A robot's laser scanner looks out through a slot, and this part is the slot's floor: it hides the steel deck, closes a 190 x 160 mm hand opening at the deck's centre and must not reflect the scanner's light. It lies on the deck inside a rim of 440 mm bore whose top is 3 mm above the deck. From the centre (x left, y rear) it clears the scanner's 60 mm square body at (0, -176), a 33 mm grommet at (96, 172), a 14 mm pipe at (-114, 97), 12 mm posts at (±188, ±72), M6 heads 10.5 mm across at (±144, ±50), (±136.5, ±157.7) and (±157.7, ±136.5), and M4 heads 7.6 mm across at (±50, -196) and (±50, -156). Drips of disinfectant may land on it. We need 1,000 a year.

The part carries nothing, so flat black ABS is enough, and one die cuts outline and holes in a stroke. At 2 mm it spans the hand opening and stays 1 mm below the rim's top.

The disc is 439 mm across, which leaves 0.5 mm all round in the rim. Posts and M6 heads all get the same 13 mm hole: 0.5 mm round a post and 1.25 mm round a head, so there is one punch size for sixteen holes. The M4 heads get 9 mm, the pipe 16 mm and the grommet 35 mm.

The scanner's window is 63 mm square with 6 mm corners. The narrowest webs are outside the eight M6 holes nearest the edge: their centres lie 208.5 mm out, so 219.5 - 208.5 - 6.5 leaves 4.5 mm. That is enough for a sheet that is bonded down.

CAD program (build123d, mm):

```python
"""Lower liner."""

from build123d import *

R_RIM_IN = 220
LINER_T = 2
UPRIGHT_R = 226
UPRIGHT_HOLES = ((-18, 15), (-18, -15))
POST_D = 12
POST_X = 188
POST_Y = 72
TRUNK_AT, TRUNK_HOLE = (96, 172), 28  # the deck's hole; the grommet's flange over it is 33 across
DRAIN_AT = (-114, 97)
DRAIN_D = 14
CARRIER_X = 144
GUIDE_Y = 50
LIDAR_AT = (0, -176)
LIDAR_W = 60
LIDAR_SCREW = (50, 20)
CUT = Mode.SUBTRACT
MIDDLE = ((0, 0),)


def corners(x, y, about=(0, 0)):
    return [(about[0] + i * x, about[1] + j * y) for i, j in ((1, 1), (1, -1), (-1, -1), (-1, 1))]


def rod(d, z0, z1, at=MIDDLE, on=Plane.XY, mode=Mode.ADD):
    """Round bosses or holes."""
    with BuildSketch(on.offset(z0)) as s:
        with Locations(*at):
            Circle(d / 2)
    extrude(s.sketch, z1 - z0, dir=on.z_dir, mode=mode)


def slab(w, h, z0, z1, at=MIDDLE, r=0, on=Plane.XY, mode=Mode.ADD):
    """Rectangular pads or pockets; with r at half the narrow side, slots."""
    with BuildSketch(on.offset(z0)) as s:
        with Locations(*at):
            if 2 * r == min(w, h):
                SlotOverall(max(w, h), 2 * r, rotation=0 if w > h else 90)
            elif r:
                RectangleRounded(w, h, r)
            else:
                Rectangle(w, h)
    extrude(s.sketch, z1 - z0, dir=on.z_dir, mode=mode)


UPRIGHTS = [Rot(0, 0, 45 + 90 * k) * Pos(UPRIGHT_R, 0) for k in range(4)]
UPRIGHT_SCREWS = [tuple((u * Pos(*hole)).position)[:2] for u in UPRIGHTS for hole in UPRIGHT_HOLES]
GUIDES, POSTS = corners(CARRIER_X, GUIDE_Y), corners(POST_X, POST_Y)
LIDAR_SCREWS = corners(*LIDAR_SCREW, LIDAR_AT)

with BuildPart() as p:
    rod(2 * R_RIM_IN - 1, 0, LINER_T)
    slab(LIDAR_W + 3, LIDAR_W + 3, 0, LINER_T, [LIDAR_AT], 6, mode=CUT)
    rod(TRUNK_HOLE + 7, 0, LINER_T, [TRUNK_AT], mode=CUT)
    rod(DRAIN_D + 2, 0, LINER_T, [DRAIN_AT], mode=CUT)
    rod(POST_D + 1, 0, LINER_T, UPRIGHT_SCREWS + GUIDES + POSTS, mode=CUT)
    rod(9, 0, LINER_T, LIDAR_SCREWS, mode=CUT)

result = p.part
```
